- Purpose: a fore-and-aft member in the top frame of a contest robot, right of centre. It carries part of a controller, a beacon mast, a switch panel and a valve bank.
- Datum: x forward from the rear end rail's inner face, y outward from the centreline, z from the end rails' underside.
- End rails: M3 from above at x 6.5 and 259.5, y 36 mm. The space between them is 266 mm long.
- Controller spacers: upper ends at z -2, at x 23 and 98, y 37 mm.
- Mast post, 10 mm across: stands at z 0, x 130, y 34 mm; its M3 screw comes from below, through a backing strip that lies against the level leg's underside and spreads a knock on the mast. The strip is 30 mm long fore and aft, 10 mm wide and 3 mm thick, centred on the screw.
- Panel and valve hangers: upright flanges with outer faces at y 27 mm; M3 at x 74 (z -7), x 148 and x 220 (z -8).
- Loads: 19 N down at x 74 when the stop button is struck; about 2 N from the mast and 1 N from the valves.
- Quantity: one a year, used indoors.

Everything here bolts either to a level face or to an upright one at y 27 mm, so the crossbar is an angle with its heel at that line. The upright leg meets the flanges of the panel and hangers. The level leg runs outward to y 42 mm and carries the mast's 10 mm foot on its full width.

The blow on the stop button is the largest load: 19 x 67.5 x 185.5 / 253 = 940 N mm, or about 9 MPa in a 15 x 15 x 2 mm section. The size therefore comes from room for M3 screws and nuts rather than from strength.

I saw 266 mm of 6063-T6 to fill the gap between the end rails and drill it in a jig. All eight holes are 3.4 mm: five through the level leg and three through the upright one.

The model, in CadQuery:

```python
"""Right crossbar.

The model's origin is the middle of the heel, at x 133, y 27, z 0 of the brief; its x runs down, y outward and z rearward.
The constants count x from the rear end rail's outer face, 2 mm behind the brief's datum, and z from the table, 343 mm below it.
"""

import cadquery as cq

LEG, WALL = 15, 2  # the frame's angle
LENGTH = 270
HEIGHT = 345
POST_REAR = WALL
POST_FRONT = LENGTH - WALL
RAIL_TOP = HEIGHT - WALL  # side rails and crossbars lie under the end rails
TOP_SCREW_Z = 335
END_GAUGE = 8.5  # screws through the top of an end rail, from its outer face
CROSSBAR_Y, CROSSBAR_SCREW_Y = 27, 36
MAST_X = 132
MAST_Y = 34
CLEARANCE = {2: 2.4, 3: 3.4, 4: 4.5, 6: 6.6, 8: 9, 10: 10.5}
CONTROLLER = 90
BLOCK = 15
CONTROLLER_X, CONTROLLER_Y = 62.5, 89.5
BLOCK_DX, BLOCK_DY = (CONTROLLER - BLOCK) / 2, (CONTROLLER + BLOCK) / 2
PANEL_SCREW_X = 76
VALVE_HANGER_X = (150, 222)

RAIL_X = (POST_REAR, POST_FRONT)

# Screws through the top leg, as (x, y)
CROSSBAR_RAIL = [(x, CROSSBAR_SCREW_Y) for x in (END_GAUGE, LENGTH - END_GAUGE)]
MAST_FOOT = [(MAST_X, MAST_Y)]
BLOCK_RAIL = [(CONTROLLER_X + dx, CONTROLLER_Y - BLOCK_DY) for dx in (-BLOCK_DX, BLOCK_DX)]

# Screws through the hanging leg, as (x, z)
PANEL_CROSSBAR = [(PANEL_SCREW_X, TOP_SCREW_Z + 1)]
VALVE_CROSSBAR = [(x, TOP_SCREW_Z) for x in VALVE_HANGER_X]

top_holes = (
    cq.Workplane("YZ")
    .pushPoints([(y - CROSSBAR_Y, LENGTH / 2 - x) for x, y in CROSSBAR_RAIL + BLOCK_RAIL + MAST_FOOT])
    .circle(CLEARANCE[3] / 2)
    .extrude(WALL)
)
side_holes = (
    cq.Workplane("XZ")
    .pushPoints([(RAIL_TOP - z, LENGTH / 2 - x) for x, z in PANEL_CROSSBAR + VALVE_CROSSBAR])
    .circle(CLEARANCE[3] / 2)
    .extrude(-WALL)
)

# A length of angle: heel on the z axis, first leg along x, second along y
rail = (
    cq.Workplane("XY")
    .polyline([(0, 0), (LEG, 0), (LEG, WALL), (WALL, WALL), (WALL, LEG), (0, LEG)])
    .close()
    .extrude((RAIL_X[1] - RAIL_X[0]) / 2, both=True)
    .cut(top_holes)
    .cut(side_holes)
)

result = rail
```
